Design the small pulley of a shaker's belt drive. It hangs on a motor that stands shaft down over the base plate; heights are from that plate.
- Motor shaft: 8 mm in diameter, ending at 11 mm. A flat 3.5 mm from the axis runs from the end up to 34 mm.
- Motor bracket: its underside is at 36.3 mm.
- Belt: flat, 10 mm wide and 1.2 mm thick, running at 13 to 23 mm. It mustn't run off while starting or stopping.
- Driven pulley: 150 mm, crowned, to turn at 500 rpm when the motor turns at 3,000 rpm.
- Torque: 100 W / 314 rad/s = 0.32 N m.
- To change the belt, it is slackened and dropped off downward, so at least 10 mm must stay free over the plate.
- 400 a year.

The speeds ask for a ratio of six, and the belt's middle runs 0.6 mm off both faces, so the belt face is 151.2 / 6 - 1.2 = 24 mm in diameter. A face of 150 / 6 = 25 mm leaves out the belt: the true ratio is then 151.2 / 26.2 = 5.77, and the driven pulley turns at 520 rpm, 4% too fast. The face is plain and 12 mm wide, because the large pulley's crown does the centring. Two flanges, 31 mm across and 1.5 mm thick, catch the belt if it wanders. They rise 3.5 mm above the face, and a slack belt still lifts over the lower one. That flange ends 10.5 mm above the plate, just enough for the 10 mm belt.

A hub 19 mm across carries one M4 set screw, which bears on the shaft's flat. The hub's wall is 5.5 mm, which gives the thread nearly eight turns in steel. The screw's hole lies in the middle of the hub, above the upper flange and clear of the belt. The hub ends 1.8 mm under the bracket.

All but the screw hole is round about one axis, so it is turned from bar. Free-cutting steel suits that and the small thread.

The part in OpenSCAD (millimetres):

```openscad
// Motor pulley. z = 0 is the lower flange's underside, 10.5 mm above the base plate.

$fn = 96;

PULLEY_W = 12;
PINION_D = 24;  // a ratio of six to the 150 mm pulley, measured at the belt's middle
PINION_FLANGE = [31, 1.5];
PINION_HUB = 19;
PINION_H = 24;
SET_SCREW_Z = 19.5;
SPINDLE_D = 8;

rim = PINION_FLANGE[0] / 2;
t = PINION_FLANGE[1];

// Revolves (radius, z) corners about Z.
module turned(profile) {
    rotate_extrude()
        polygon(profile);
}

difference() {
    turned([
        [SPINDLE_D / 2, 0],
        [rim, 0],
        [rim, t],
        [PINION_D / 2, t],
        [PINION_D / 2, t + PULLEY_W],
        [rim, t + PULLEY_W],
        [rim, 2 * t + PULLEY_W],
        [PINION_HUB / 2, 2 * t + PULLEY_W],
        [PINION_HUB / 2, PINION_H],
        [SPINDLE_D / 2, PINION_H]
    ]);
    translate([0, 0, SET_SCREW_Z])
        rotate([0, -90, 0])
            cylinder(r = 2, h = PINION_HUB);
}
```
